A cook turns a pasta machine with this part, and moves it between four equal sockets by hand. Each socket has a round mouth, 7.1 mm wide and 5 mm deep, then a hexagon of 6.05 mm across flats down to 12.5 mm. The lowest socket's axis is 135 mm above the counter. The machine's base, 25 mm high, reaches 16 mm farther out than the socket's mouth. At the other end spins a plastic grip, 67 mm long and 23.2 mm across its ribs, with 7.3 mm bores. Its two bearing faces look outward, 59.5 mm apart, each in a 14 mm wide recess (4.5 mm deep at the inner end, 3 mm at the outer) with a 0.8 mm washer. Stiff dough takes up to 4 N m; the hand should need about 40 N, and knuckles need 25 mm above the counter. 50,000 a year.

Radius is a compromise. At 100 mm the hand would need 40 N, but only 23 mm would remain under the grip. I choose 90 mm: 33 mm of room, and 44 N at the peak.

The crank is one 7 mm rod of C45, bent twice at 16 mm radius and chromed. The hand pushes about 125 mm outside the socket, so the rod sees 5.5 N m of bending (164 MPa) and 4 N m of torsion (59 MPa), together about 190 MPa; the thinner hexagon, by estimate, 240 MPa. C45 bears both.

The tip is milled to a 5.95 mm hexagon over 7.5 mm. The full round behind it shares the tilting.

Two pinched ears, 9.4 mm across, stop the grip at its inner end. The grip then slides on, and the rod's end is peened to a 9.5 mm head. Both are formed after plating, which may crack the chrome, but they lie mostly inside the grip's recesses.

The part in OpenSCAD (millimetres):

```openscad
// Crank. The tip lies at the origin, and the rod runs toward -x.

$fn = 96;
eps = 0.01;

EDGE = 0.4;
CRANK_D = 7;
CRANK_R = 90;
CRANK_BEND = 74;
CRANK_BEND_R = 16;
CRANK_ELBOW = 51;
CRANK_L = 169.8;
CRANK_HEX = 5.95;
CRANK_HEX_L = 7.5;
GRIP_AT = 103;
GRIP_RECESS = 4.5;
GRIP_WASHER_T = 0.8;
EAR_L = 4;
EAR_W = 1.6;
EAR_H = 1.2;
HEAD_D = 9.5;
HEAD_H = 1.4;

length = CRANK_L;
peened = true;

// each bend starts and ends this far from its corner
setback = CRANK_BEND_R * tan(CRANK_BEND / 2);
upper_elbow = CRANK_ELBOW + CRANK_R / tan(CRANK_BEND);

// straight end of the rod, chamfered at z = 0
module rod_end(l) {
    hull() {
        cylinder(h = l, d = CRANK_D - 2 * EDGE);
        translate([0, 0, EDGE])
            cylinder(h = l - EDGE, d = CRANK_D);
    }
}

// upper bend, around the origin
module elbow() {
    rotate([90, 0, 0])
        rotate([0, 0, 90 - CRANK_BEND])
            rotate_extrude(angle = CRANK_BEND)
                translate([CRANK_BEND_R, 0])
                    circle(d = CRANK_D);
}

module rod() {
    rotate([0, -90, 0])
        rod_end(CRANK_ELBOW - setback + eps);

    translate([-CRANK_ELBOW + setback, 0, CRANK_BEND_R])
        rotate([0, 180, 0])
            elbow();

    translate([-CRANK_ELBOW, 0, 0])
        rotate([0, CRANK_BEND - 90, 0])
            translate([0, 0, setback - eps])
                cylinder(h = CRANK_R / sin(CRANK_BEND) - 2 * setback + 2 * eps, d = CRANK_D);

    translate([-upper_elbow - setback, 0, CRANK_R - CRANK_BEND_R])
        elbow();

    translate([-length, 0, CRANK_R])
        rotate([0, 90, 0])
            rod_end(length - upper_elbow - setback + eps);
}

module around_hex() {
    rotate([90, 0, 90])
        translate([0, 0, -CRANK_HEX_L])
            linear_extrude(CRANK_HEX_L + eps)
                difference() {
                    circle(r = CRANK_D);
                    circle(d = CRANK_HEX / cos(30), $fn = 6);
                }
}

module ears() {
    translate([EAR_L / 2 + GRIP_WASHER_T + 0.2 - GRIP_AT - GRIP_RECESS, 0, CRANK_R])
        cube([EAR_L, CRANK_D + 2 * EAR_H, EAR_W], center = true);
}

module head() {
    fillet = 1;
    translate([-length, 0, CRANK_R])
        rotate([0, 90, 0])
            rotate_extrude()
                polygon([
                    [0, 0],
                    for (a = [0:5:90])
                        [HEAD_D / 2 - fillet + fillet * sin(a), fillet - fillet * cos(a)],
                    [HEAD_D / 2, HEAD_H],
                    [0, HEAD_H]
                ]);
}

module crank() {
    difference() {
        rod();
        around_hex();
    }
    if (peened) { // the grip spins between two pinched ears and the head
        ears();
        head();
    }
}

crank();
```
